A rigid link curls a robot thumb. It runs from a fixed pin behind the palm plate to a pin on the thumb in front of it. 200 a year, one in each hand.

- Datum: the fixed pin, x forward, y sideways and outward, in the link's own plane.
- Pin centres: 36 mm apart. The line between them swings from 14 to 43 degrees above x.
- Fixed pin: a shoulder 3 mm across and 2 mm long.
- Moving pin: a brass post 4.93 mm across, with 2 mm of free length.
- Obstacle: the palm plate fills x = 5 to 9 up to y = 13.5 and lies across the straight path.
- Load: 50 N between the pins at stall, push or pull.
- Indoors.

A straight link would run into the palm plate, so this one arches over the plate's edge. It is cut by laser from 1.5 mm sheet, which turns freely in the 2 mm that the pins leave. Through the whole swing the strip stays at least 2.5 mm from the plate, and the fixed eye 1.25 mm.

The arch sets the material. Its spine rises 21.7 mm above the line of pull, so 50 N bends the 4.8 mm wide strip with 1,085 N mm: 1,085 / 5.76 = 188 MPa. The inside of the 5 mm corner sees up to half as much again. Soft 5052 would yield there; 7075-T6 yields near 500 MPa.

The corners are rounded at 5 mm on the spine to limit that peak. The fixed end has a 7.5 mm eye with a 3.05 mm hole. The post's end has an 8.5 mm eye with a 5 mm hole, which leaves 1.75 mm of wall. The pins have only 0.05 and 0.07 mm of play in these holes and a laser holds about 0.1 mm, so both are cut undersize and reamed to size.

The part in build123d (millimetres):

```python
"""Thumb link. The origin is the fixed pin; x runs to the moving pin, 14 to 43 degrees above the brief's x."""

from build123d import *

LINK_T = 1.5  # aluminium sheet
EYE_HOLE = 3.05
KNUCKLE_BORE = 5
L_LINK = 36
L_CORNERS = [(4, 17.5), (13.5, 23.5), (28, 1.5)]
CUT = Mode.SUBTRACT


def link(spine, length, width, eye, far_eye=None):
    """A flat link along a spine, with an eye at each end; far_eye is the size and bore of the second, if it differs."""
    with BuildPart() as plate:
        with BuildSketch():
            SlotArc(spine, width)
            for x, (d, bore) in ((0, (eye, EYE_HOLE)), (length, far_eye or (eye, EYE_HOLE))):
                with Locations((x, 0)):
                    Circle(d / 2)
                    Circle(bore / 2, mode=CUT)
        extrude(amount=LINK_T)
    return plate.part


with BuildLine() as spine:
    FilletPolyline((0, 0), *L_CORNERS, (L_LINK, 0), radius=5)

result = link(spine.wire(), L_LINK, 4.8, 7.5, (8.5, KNUCKLE_BORE))
```
